This part closes the bottom of a lift-out filter cartridge in a pool robot, lets water in and carries 0.5 kg of wet debris; the owner takes it off by hand for rinsing. Taking z from the pool floor and x, y from the cartridge's middle, the frame above is 61.5 × 270 mm with its foot at z 42.5, and has a catch 10 mm wide at each end, topped at z 78 and reaching y ±137.3. Below, rests lie at z 40 and an inlet duct, 25 × 131 mm outside and centred at y 58, rises to z 46; guide ribs near the corners leave 66.6 × 275.9 mm. A 1.5 mm rubber flap for a 20 × 126 mm opening hangs on three 2.9 mm pegs, 45 mm apart, at x −17.5. Yearly need: 60,000.

Polypropylene bends often without cracking and doesn't mind chlorine, which suits a floor with snaps. It is a tray of 66 × 275 mm, 14 mm high, that takes the frame's foot inside its rim.

At each end an arm rises past the catch, with a window that snaps over it. The overlap is about 1.7 mm. Bending an arm 2.8 mm thick at its root by that much over 24 mm strains it by 1.5 × 2.8 × 1.7 / 24² = 1.2%, which PP repeats easily. The debris hangs on the catches' flat tops, so weight alone can't open them.

Over the inlet duct stands a throat up to z 62. The flap lies on its top, and the raised edge keeps settled dirt from running back. Three 3 mm holes take the pegs. A fin under each end tapers by 7 mm a side over 14 mm, so a cartridge lowered askew finds its guide ribs.

CAD program (build123d, mm):

```python
"""Cartridge floor. Snaps under the frame and comes off for rinsing; its throat carries the flap"""

import math
from build123d import *

DRAFT = 0.6  # least draft, degrees
FILTER_OUT = 135
FILTER_FOOT = 42.5
TRAY_Z = 40
TRAY_W = 66
TRAY_H = 14
TRAY_FIN = 14
INTAKE_Y, INTAKE_L, INTAKE_W, THROAT_Z = 58, 126, 20, 62
FLAP_PEGS, FLAP_PEG_X = (-45, 0, 45), -17.5
CATCH_Z = 78
SIDE = Plane.XZ  # x along, y up, z out of the near side


def slope(angle):
    return math.tan(math.radians(angle))


def both_sides(half):
    """The corners of a right half, bottom to top, with their mirror images: an anticlockwise outline."""
    return [*half, *[(-c[0], *c[1:]) for c in reversed(half) if c[0]]]


def rect(x0, x1, y0, y1, r=0):
    return [(x0, y0, r), (x1, y0, r), (x1, y1, r), (x0, y1, r)]


def centred(w, h, r=0, at=(0, 0)):
    return rect(at[0] - w / 2, at[0] + w / 2, at[1] - h / 2, at[1] + h / 2, r)


def corners_of(corners):
    """Each corner's point and radius, and the directions of the sides before and after it."""
    points = [Vector(c[0], c[1]) for c in corners]
    for k, c in enumerate(corners):
        yield points[k], c[2] if len(c) > 2 else 0, (points[k] - points[k - 1]).normalized(), (points[(k + 1) % len(points)] - points[k]).normalized()


def inset(corners, by):
    """An anticlockwise outline moved inward, its radii following."""
    moved = []
    for point, r, before, after in corners_of(corners):
        point += Vector(-before.Y - after.Y, before.X + after.X) * (by / (1 + before.dot(after)))
        moved.append((point.X, point.Y, r and max(r - math.copysign(1, before.cross(after).Z) * by, 0.3)))
    return moved


def outline(corners):
    """A face from corners (x, y) or (x, y, radius)."""
    ends = []
    for point, r, before, after in corners_of(corners):
        half = math.acos(max(-1, min(1, before.dot(after)))) / 2
        crest = point + (after - before).normalized() * (r / math.cos(half) - r) if r else None
        ends.append((point - before * (r * math.tan(half)), crest, point + after * (r * math.tan(half))))
    edges = []
    for (start, crest, end), following in zip(ends, ends[1:] + ends[:1]):
        if crest is not None:
            edges.append(Edge.make_three_point_arc(start, crest, end))
        edges.append(Edge.make_line(end, following[0]))
    return Face(Wire(edges))


def blend(levels, plane=Plane.XY, mode=Mode.ADD):
    """A ruled loft through (corners, height) levels."""
    add(Solid.make_loft([(plane.offset(z) * outline(corners)).outer_wire() for corners, z in levels], ruled=True), mode=mode)


def pad(corners, z0, z1, draft=DRAFT, plane=Plane.XY, mode=Mode.ADD):
    """An outline at z0, extruded to z1 and narrowing by the draft."""
    if draft:
        blend([(corners, z0), (inset(corners, abs(z1 - z0) * slope(draft)), z1)], plane, mode)
    else:
        extrude(plane.offset(z0) * outline(corners), amount=z1 - z0, dir=plane.z_dir, mode=mode)


def pocket(corners, z0, z1, draft=DRAFT, plane=Plane.XY):
    pad(corners, z0, z1, draft, plane, Mode.SUBTRACT)


def turned(profile, places=((0, 0),), plane=Plane.XY, mode=Mode.ADD):
    """A profile of (r, z) corners, revolved at each place."""
    solid = Solid.revolve(Plane.XZ * outline(profile), 360, Axis.Z)
    add([plane * solid.moved(Pos(*place)) for place in places], mode=mode)


def hole(places, d, z0, z1, draft=0, plane=Plane.XY, lead=0):
    """Holes of diameter d at their mouth z0, narrowing to z1, with a lead-in."""
    r, way = d / 2 - abs(z1 - z0) * slope(draft), math.copysign(lead, z1 - z0)
    turned([(0, z0), *([(d / 2 + lead, z0), (d / 2, z0 + way)] if lead else [(d / 2, z0)]), (r, z1), (0, z1)], places, plane, Mode.SUBTRACT)


ENDS = (SIDE, Plane(origin=(0, 0, 0), x_dir=(-1, 0, 0), z_dir=(0, 1, 0)))  # toward the near and the far end

mouth, out = (0, INTAKE_Y), FILTER_OUT + 2.5
with BuildPart() as arm:
    pad(rect(-12, 12, -out - 0.7, -FILTER_OUT - 0.35), TRAY_Z + TRAY_H, CATCH_Z + 8)
    pad(both_sides([(11, TRAY_Z + TRAY_H), (9, CATCH_Z + 8, 5)]), 0, 150, 0, SIDE, Mode.INTERSECT)
    pad(rect(-11, 11, -out - 0.7, -out + 1), TRAY_Z + TRAY_H, TRAY_Z)
    # a tapered fin under each end finds the chassis' guide ribs from 7 aside
    blend([(centred(w, t, 0, (0, 2 - FILTER_OUT)), z) for w, t, z in ((TRAY_W - 0.4, 2.2, TRAY_Z), (TRAY_W - TRAY_FIN, 1.8, TRAY_Z - TRAY_FIN))])
with BuildPart() as floor:
    pad(centred(TRAY_W, 2 * out, 2), TRAY_Z + TRAY_H, TRAY_Z)
    pocket(centred(TRAY_W - 3.7, 2 * FILTER_OUT + 0.7, 0.4), TRAY_Z + TRAY_H, FILTER_FOOT)
    add([arm.part, arm.part.rotate(Axis.Z, 180)])
    for plane in ENDS:
        pocket(rect(-5.3, 5.3, CATCH_Z - 8, CATCH_Z + 0.1), FILTER_OUT - 1, out + 1, 0, plane)
    pad(centred(INTAKE_W + 10, INTAKE_L + 10, 5, mouth), TRAY_Z + 1, THROAT_Z)
    pad(rect(FLAP_PEG_X - 4.4, -INTAKE_W / 2, INTAKE_Y - 58, INTAKE_Y + 58, 2), TRAY_Z + 1, THROAT_Z)
    pocket(rect(FLAP_PEG_X - 2.7, FLAP_PEG_X + 2.7, INTAKE_Y - 56, INTAKE_Y + 56, 1), TRAY_Z, THROAT_Z - 2)
    pocket(centred(INTAKE_W + 6, INTAKE_L + 6, 4, mouth), TRAY_Z, THROAT_Z - 2)
    pocket(centred(INTAKE_W, INTAKE_L, 2, mouth), THROAT_Z - 3, THROAT_Z + 1)
    hole([(FLAP_PEG_X, INTAKE_Y + y) for y in FLAP_PEGS], 3, THROAT_Z + 1, THROAT_Z - 3)

result = floor.part
```
